Inside a catapult's rail runs a shuttle with two parallel pins. Elastic cords loop round rollers on the rear pin; a rope rounds a sheave on the front one. The rope goes slack after every shot and must not jump out of its groove. This part sits in the middle of the rear pin.

- Rear pin: 10 mm, between cheeks 54 mm apart.
- On each side of this part sit two cord rollers, 17 mm across and 9 mm long, each with an 8 mm cord.
- Sheave: centred 40 mm ahead, 51 mm across its rim and 14 mm wide, with a 5 mm rope round its rear half.
- Two 6 mm guard pins run from cheek to cheek, 1 mm off the sheave's rim, near its top and its bottom.
- The inner cords must stay on their rollers.
- No lubrication; grit and damp get in.
- One per launcher, 300 a year.

One plain ring guides the inner cords and keeps the rope in at the back of the sheave. Near where the rope runs on and off, the guard pins keep it in. The sheave's rim comes within 14.5 mm of the pin's axis, so an outside diameter of 27 mm leaves a 1 mm gap. A 5 mm rope can't pass that, and the sheave still turns free.

The length of 17 mm covers the full 14 mm of the sheave. With four rollers it fills 53 of the 54 mm between the cheeks, which leaves 1 mm of play for the rollers to turn. Its flanks stand 5 mm higher than the rollers and so guide the inner cords.

The bore is 10.2 mm, loose enough to turn on the pin when a cord or the rope rubs it. Acetal slides dry, doesn't swell much in the wet and is gentle on rope. The ring is drilled and turned from rod.

The model, in OpenSCAD:

```openscad
// Cord spacer.

$fn = 96;

eps = 0.01;

CORD_SPACER = [27, 17];  // outside diameter, length
SPACER_BORE = 10.2;

module ring(bore, outside, length) {
    difference() {
        cylinder(d = outside, h = length);
        translate([0, 0, -eps])
            cylinder(d = bore, h = length + 2 * eps);
    }
}

ring(SPACER_BORE, CORD_SPACER[0], CORD_SPACER[1]);
```
